This block joins the reactor to a gate valve and turbopump, at 5e-7 mbar. Datum: the pump line's axis on the reactor's flat face; x front, y up, z outward. The face has a 70 mm port centred at y -15 and M8 threads at x ±54, y ±78, and takes a 107.5x3.53 O-ring. At z 100 a 304L ISO-F100 flange follows: 165 across, bore 100, spigot 106x2. Eight M8 screws on 145, the first at 22.5°, enter it from the reactor's side and hold the valve, which is fitted at the bench. 304L tubes lead off: front 38/35 at z 77, top 20/16 at z 50, rear 28/24 at z 72. M10x1 valves, each with an 11x1.5 O-ring under its shoulder, sit on top at x 54, z 78 (purge) and at the rear at y -44, z 28 (relief). Valve and pump weigh 11.5 kg, 220 mm out. Make 12 a year.

The block must seal to the reactor, carry the valve and take three tubes and two small valves. I mill it from 304L, so that flange and tubes weld straight into 2 mm deep sockets. The body is 140 square and 100 long, with the valve's 100 mm bore.

The valve's screws are driven from the reactor's side, so eight grooves 15 mm wide run the whole length for their 13 mm heads and a straight driver. 15 mm of wall stays between groove and bore.

Four lugs, 16 thick, put the reactor's screws 95 mm from the axis. There their heads pass the 165 flange by 5.9 mm, so block and valve go on as one. Valve and pump pull each upper screw with 11.5 × 9.81 × 0.22 / 0.156 / 2 = 80 N.

The face groove is 2.8 deep and squeezes the 3.53 cord by 21%. At x 54 the purge drilling misses the bore and opens into the front port.

The part in build123d (millimetres):

```python
"""Pump block, in the brief's axes. Only the names of the directions differ: UP is the brief's outward, BACK its up and RIGHT its front."""

import math
from build123d import *

LEFT, RIGHT, FRONT, BACK, DOWN, UP = (-1, 0, 0), (1, 0, 0), (0, -1, 0), (0, 1, 0), (0, 0, -1), (0, 0, 1)
CUT = Mode.SUBTRACT


def place(point, out=UP, across=None):
    """A frame with z along out; on an upright face x runs to the right and y up."""
    out = Vector(out).normalized()
    if across is None:
        across = RIGHT if abs(out.Z) > 0.999 else Vector(UP).cross(out)
    return Location(Plane(point, across, out))


def grid(xs, ys, z=0):
    return [(x, y, z) for x in xs for y in ys]


def corners(x, y, z=0):
    return grid((-x, x), (-y, y), z)


def polar(r, angle, z=0):
    return (r * math.cos(math.radians(angle)), r * math.sin(math.radians(angle)), z)


def circle(d, count, z=0, start=0):
    return [polar(d / 2, start + 360 * k / count, z) for k in range(count)]


CLEAR = {3: 3.4, 4: 4.5, 5: 5.5, 6: 6.6, 8: 9}
GLAND_DEPTH = 2.8
GLAND_WIDTH = 4.8
PORT_D = 10
PORT_HOLE = 10
WELD_GAP = 0.1  # on the diameter, between a spigot and the socket that it is welded in
SMALL_GLAND = 1.15
PORT_SEAT_D = 14
KF = {16: (30, 17.2, 20, 16), 25: (40, 26.2, 28, 24)}  # flange, recess, tube, bore (ISO 2861)
BLOCK_L = 100
BLOCK_W = 140
LINE_BORE = 100
BLOCK_SEAL = 107.5
ISO_F_BOLTS = circle(145, 8, 0, 22.5)
ISO_F_SPIGOT = 106
BOLT_GROOVE = 15  # room along the block for those bolts and a straight driver: the valve is bolted on at the bench
BLOCK_SCREWS, BLOCK_LUG = corners(54, 78), (32, 16, 16)  # lugs above and below the gate valve take block and valve to the base as one
GAUGE_PORT_Z = 77
NIPPLE_TUBE = (38, 35)
STUB_SOCKET = 2
TOP_PORT, PURGE_PORT, BYPASS_PORT = (0, BLOCK_W / 2, 50), (54, BLOCK_W / 2, 78), (-BLOCK_W / 2, 0, 72)
RELIEF_PORT = (-BLOCK_W / 2, -44, 28)
BLOCK_DRILLING = 4


def block(xs, ys, zs, mode=Mode.ADD, r=0):
    """A box between limits; r rounds the edges along z."""
    with BuildSketch(Plane.XY.offset(min(zs))) as plan:
        with Locations((sum(xs) / 2, sum(ys) / 2)):
            if r:
                RectangleRounded(abs(xs[1] - xs[0]), abs(ys[1] - ys[0]), r)
            else:
                Rectangle(abs(xs[1] - xs[0]), abs(ys[1] - ys[0]))
    extrude(plan.sketch, abs(zs[1] - zs[0]), mode=mode)


def slab(width, height, zs, mode=Mode.ADD, r=0, at=(0, 0)):
    block((at[0] - width / 2, at[0] + width / 2), (at[1] - height / 2, at[1] + height / 2), zs, mode, r)


def rods(d, starts, way, length, mode=Mode.ADD):
    with Locations(*[place(start, way) for start in starts]):
        Cylinder(d / 2, length, align=(Align.CENTER, Align.CENTER, Align.MIN), mode=mode)


def disc(d, zs, mode=Mode.ADD, at=(0, 0)):
    rods(d, [(at[0], at[1], min(zs))], UP, abs(zs[1] - zs[0]), mode)


def drill(d, starts, way, depth):
    rods(d, starts, way, depth, CUT)


def drill_for(screws, d, depth, frame):
    """Holes under screws that are placed in the product, in the piece that stands at frame."""
    with Locations(*[frame.inverse() * screw for screw in screws]):
        Cylinder(d / 2, depth, align=(Align.CENTER, Align.CENTER, Align.MAX), mode=CUT)


def turned(outline, at=Location(), mode=Mode.ADD, arc=360):
    """An outline of (r, z), revolved about the z axis of at."""
    with BuildSketch(Plane(at * Plane.XZ.location)) as half:
        Polygon(*outline, align=None)
    revolve(half.sketch.faces(), Axis(at.position, Plane(at).z_dir), arc, mode=mode)


def ring(outer, inner, zs, mode=Mode.ADD, at=Location(), arc=360):
    turned([(inner / 2, zs[0]), (outer / 2, zs[0]), (outer / 2, zs[1]), (inner / 2, zs[1])], at, mode, arc)


def gland(bore, at):
    """The face groove of an O-ring that has the vacuum inside."""
    ring(bore + 2 * GLAND_WIDTH, bore, (-GLAND_DEPTH, 0), CUT, at)


def sealed_port(mouth):
    """M10x1, with a seat for an O-ring under the valve's shoulder."""
    drill_for([mouth], PORT_D, PORT_HOLE, Location())
    drill_for([mouth], PORT_SEAT_D, SMALL_GLAND, Location())


reach, offset, _ = ISO_F_BOLTS[0]
with BuildPart() as piece:
    slab(BLOCK_W, BLOCK_W, (0, BLOCK_L))
    with BuildSketch() as foot:
        Rectangle(BLOCK_W, BLOCK_W)
        with Locations(*BLOCK_SCREWS):
            Rectangle(*BLOCK_LUG[:2])
        fillet([corner for corner in foot.vertices() if abs(corner.Y) > BLOCK_W / 2 + 1], 3)
    extrude(amount=BLOCK_LUG[2])
    with BuildSketch(), PolarLocations(reach + BOLT_GROOVE / 2, 4), Locations((0, -offset), (0, offset)):
        SlotCenterToCenter(BOLT_GROOVE, BOLT_GROOVE)
    extrude(amount=BLOCK_L, mode=CUT)
    disc(LINE_BORE, (0, BLOCK_L), CUT)
    disc(ISO_F_SPIGOT + WELD_GAP, (BLOCK_L - STUB_SOCKET, BLOCK_L), CUT)
    gland(BLOCK_SEAL, place((0, 0, 0), DOWN))
    drill(CLEAR[8], BLOCK_SCREWS, UP, BLOCK_L)
    for start, way, (tube, bore) in (((BLOCK_W / 2, 0, GAUGE_PORT_Z), LEFT, NIPPLE_TUBE), (TOP_PORT, FRONT, KF[16][2:]), (BYPASS_PORT, RIGHT, KF[25][2:])):
        drill(bore, [start], way, 40)
        drill(tube + WELD_GAP, [start], way, STUB_SOCKET)
    for start, out, depth in ((PURGE_PORT, BACK, 58), (RELIEF_PORT, LEFT, 54)):
        sealed_port(place(start, out))
        drill_for([place(start, out)], BLOCK_DRILLING, depth, Location())

result = piece.part
```
